The drum is the body of a mulcher's flail rotor, which turns at 3,200 rpm.

- It fits between covers 996 mm apart. The bearings are 1.05 m apart, and the complete rotor weighs 22 kg.
- Blades swing in 19 pairs on pins 68 mm from the axis. A blade's heel comes within 50 mm of the axis. Lugs for the pins are welded to the drum.
- Each shaft end is held by two 10 mm discs inside the drum, with outer faces 14 and 118 mm from the drum's end. Both discs must be welded to it.
- The blade lugs beside each inner disc stand at 285 degrees.
- A fixed ring, 76.1 mm outside, reaches 10 mm into each end.
- Torque 26 N m; stones and wire; 300 a year.

Outside, the blade heels limit the drum to less than 100 mm; inside, the fixed ring needs more than 76.1 mm. Stock tube of 88.9 x 4 mm fits between, with 5.5 mm to the heels and 2.4 mm round the ring.

Stiffness matters more than torque. With a second moment of 96 cm4, the drum as a plain beam on its bearings would first whirl near 8,000 rpm. The shaft ends' own give will lower that, but there is ample room above 3,200.

The tube is S355, sawn to 990 mm, which leaves 3 mm at each cover. A torch reaches the outer discs from the end but not the inner ones. So 10 mm holes are drilled through both walls at 123 and 867 mm, over the middle of the inner discs, for plug welds. They lie at 15 and 195 degrees, a quarter turn from the nearest lugs.

The model, in FreeCAD:

```python
"""Rotor drum."""

import math
import FreeCAD as App
import Part
from FreeCAD import Vector

SIDES = (-1, 1)  # left, right


def polar(centre, radius, angle):
    return (centre[0] + radius * math.cos(math.radians(angle)), centre[1] + radius * math.sin(math.radians(angle)))


DRUM_D, DRUM_WALL, DRUM_L, DISC_T = 88.9, 4, 990, 10
DISCS_X = (DRUM_L / 2 - 14, DRUM_L / 2 - 118)  # two discs carry each stub
STATION_ANGLES = (225, 85, 335, 170, 275, 140, 25, 285, 30, 180)
PLUG_WELD_D, PLUG_WELD_ANGLE = 10, STATION_ANGLES[7] + 90
PLUG_WELDS = [DRUM_L / 2 + s * (DISCS_X[1] - DISC_T / 2) for s in SIDES]


def ring(outside, bore, length):
    return Part.makeCylinder(outside / 2, length).cut(Part.makeCylinder(bore / 2, length))


# Lugs and stubs are welded in an indexing jig. Then the journals are ground between centres, and the rotor is balanced to G6.3.
part = ring(DRUM_D, DRUM_D - 2 * DRUM_WALL, DRUM_L)  # the trim weights are left off
way = Vector(*polar((0, 0), 1, PLUG_WELD_ANGLE), 0)
for z in PLUG_WELDS:
    part = part.cut(Part.makeCylinder(PLUG_WELD_D / 2, 2 * DRUM_D, Vector(0, 0, z) - way * DRUM_D, way))

result = part
Part.show(result)
```
